Two upright plates, 124 mm apart inside, carry the traverse beam of a take-out robot above its foot; design that plate, 600 a year. Measure y from a point on the foot's top face 175 mm in from the end below the overhang, and z upward. The foot runs from y = -175 to 235. A top plate lies at z = 350 from y = -1020 to 290, and two cross plates 350 mm high have their outer faces at y = -163 and 205. On one of the pair, four 25 mm cabinet posts stand at (y, z) = (-170, 154), (-170, 319), (-530, 219) and (-530, 319). Each plate takes up to 1.6 kN m of bending where it leaves the foot, and 8 kN up or down into the foot when the robot reaches out sideways. It works indoors.

The plate has to be stiff in its own plane and weld to everything around it, so it is laser-cut from 8 mm S235. One outline serves both sides, with or without posts.

The bending falls towards the free end, and so does the depth: about 236 mm beside the foot and 114 mm just before the rounded tip, along a straight sloping edge. The top edge stops 20 and 15 mm short of the top plate's ends, which leaves room for the weld.

Two windows take about 1.5 kg out of the middle of the overhang, where bending stress is low. They leave solid metal between them for the outer posts. At the inner end of the larger window the remaining strips have a section modulus of about 60,000 mm³, so 1.6 kN m gives 27 MPa, far below the 235 MPa yield. All the window corners are rounded, so that no crack starts there.

The model, in CadQuery:

```python
"""Pedestal side."""

import cadquery as cq

WALL_T = 8
SIDE_H = 350
SIDE_OUTLINE = [(222, 0), (222, 54, 60), (275, SIDE_H), (-1000, SIDE_H), (-1000, 242, 45), (-165, 109, 35), (-165, 0)]
SIDE_WINDOWS = [[(-237, 287, 6), (-450, 287, 25), (-450, 210, 25), (-237, 176, 6)],
                [(-604, 284, 6), (-712, 284, 14), (-712, 246, 14), (-604, 228, 6)]]
SIDE = "YZ"  # sketches in y and z; its normal is +x


def outline(corners):
    """A polygon; a third number at a corner is its radius."""
    points = [c[:2] for c in corners]
    sketch = cq.Sketch().polygon(points + points[:1])
    for x, y, *radius in corners:
        if radius:
            corner = cq.selectors.NearestToPointSelector((x, y, 0))
            sketch = sketch.vertices(corner).fillet(radius[0]).reset()
    return sketch


def slab(plane, corners, thick):
    return cq.Workplane(plane).placeSketch(outline(corners)).extrude(thick)


side = slab(SIDE, SIDE_OUTLINE, WALL_T)
for window in SIDE_WINDOWS:
    side = side.cut(slab(SIDE, window, WALL_T))

result = side
```
